- Joins an air piston to the two levers that move a gripper's jaws. Datum: the rod's rear end, in the piston.
- Piston: socket 8 mm across and 1.5 deep. An M4 screw from behind reaches 4.5 mm past the datum. The joint is tightened before levers and jaws are in, with only the rod's front within reach.
- Guide: 8 mm bronze bush and an O-ring; stroke 9.5 mm.
- Levers: one round nose on each side, 5 mm in diameter and 6 thick, centred 27.7 mm ahead. They swing between 5 and 6 mm from the axis and must be driven both ways.
- Room: a 14.5 mm well; its floor is 22.2 mm ahead with the rod drawn back. The jaws' backs are 34.9 mm ahead with the rod pushed out.
- Load at 8 bar: 352 N pulling back, 393 N pushing.
- 40 a year, dry air, a stroke every few seconds.

The noses roll and slide under load at every stroke, so the rod needs hard faces, and its shank must stay smooth for the O-ring. I turn it from 420 stainless, harden it clear of the thread and grind it.

One ring groove drives both levers in both directions and needs no pins. It is 5.1 mm wide, 0.1 more than the noses. At mid-swing they come to 2.5 mm from the axis, so the stem inside is 4.5 mm across. Pulling back puts the stem in tension: 352 / 15.9 mm² = 22 MPa. Fillets of 0.5 mm ease its ends.

The head is 14 mm across, so its cheeks reach a millimetre beyond the noses' centres and still clear the well. It ends 33.3 mm from the datum, short of the jaws. The shank is 7.96 mm.

The M4 thread in the rear is 6.5 mm deep. A slot across the front face, 1.5 mm wide and 1 deep, holds the rod against turning while the piston's screw is tightened.

The model, in build123d:

```python
"""Piston rod."""

import math
from build123d import *

PITCH = {2: 0.4, 3: 0.5, 4: 0.7, 5: 0.8}
SLIP = 0.04  # pilots and running fits, off the shaft
ROD_D = 8
NOSE_IN = 5
ROD_GROOVE = 27.7  # from the rod's rear end to the middle of its groove
SPOOL_D, SPOOL_STEM, SPOOL_CHEEK, ROD_ROOT, ROD_THREAD, DRIVER_SLOT = 14, 4.5, 2.5, 0.5, 6.5, (1.5, 1)
REAR = (0, 0, -1)
UNDER_TOP = (Align.CENTER, Align.CENTER, Align.MAX)


def facing(points, way):
    """Places on a face that looks along way."""
    return [Plane(point, z_dir=way).location for point in points]


def tap_drill(d):
    return round(d - PITCH[d], 2)


def drill_depth(d, thread):
    return thread + 1.5 * PITCH[d] + 0.05


def holes(points, way, d, depth):
    """Plain holes, sunk into a face that looks along way."""
    with Locations(*facing(points, way)):
        Cylinder(d / 2, depth, align=UNDER_TOP, mode=Mode.SUBTRACT)


def tapped_holes(points, way, d, thread):
    holes(points, way, d, thread)
    holes(points, way, tap_drill(d), drill_depth(d, thread))


def contour(rows):
    """(diameter, z) corners of a turned face; a third number breaks that corner by a chamfer."""
    corners = []
    for k, (d, z, *size) in enumerate(rows):
        for other in (rows[k - 1], rows[(k + 1) % len(rows)]) if size else ():
            run = math.hypot((other[0] - d) / 2, other[1] - z)
            corners.append((d + (other[0] - d) * size[0] / run, z + (other[1] - z) * size[0] / run))
        if not size:
            corners.append((d, z))
    return corners


def half_section(rows):
    with BuildSketch(Plane.XZ) as section:
        Polygon(*[(d / 2, z) for d, z in contour(rows)], align=None)
    return section.sketch


def groove(inner, outer, z, width):
    """A ring groove, centred on z."""
    revolve(half_section([(inner, z - width / 2), (outer, z - width / 2), (outer, z + width / 2), (inner, z + width / 2)]), Axis.Z, mode=Mode.SUBTRACT)


SPOOL_GAP = NOSE_IN + 0.1
SPOOL_BACK, ROD_L = ROD_GROOVE - SPOOL_GAP / 2 - SPOOL_CHEEK, ROD_GROOVE + SPOOL_GAP / 2 + SPOOL_CHEEK + 0.5
ROD_SECTION = [(0, 0), (ROD_D - SLIP, 0, 0.4), (ROD_D - SLIP, SPOOL_BACK, ROD_ROOT), (SPOOL_D, SPOOL_BACK, 0.3), (SPOOL_D, ROD_L, 0.3), (0, ROD_L)]

with BuildPart() as rod:
    revolve(half_section(ROD_SECTION), Axis.Z)
    groove(SPOOL_STEM, SPOOL_D, ROD_GROOVE, SPOOL_GAP)
    fillet(rod.edges().filter_by(GeomType.CIRCLE).sort_by(SortBy.RADIUS)[:2], ROD_ROOT)
    tapped_holes([(0, 0, 0)], REAR, 4, ROD_THREAD)
    with Locations((0, 0, ROD_L)):
        Box(SPOOL_D, *DRIVER_SLOT, align=UNDER_TOP, mode=Mode.SUBTRACT)

result = rod.part
```
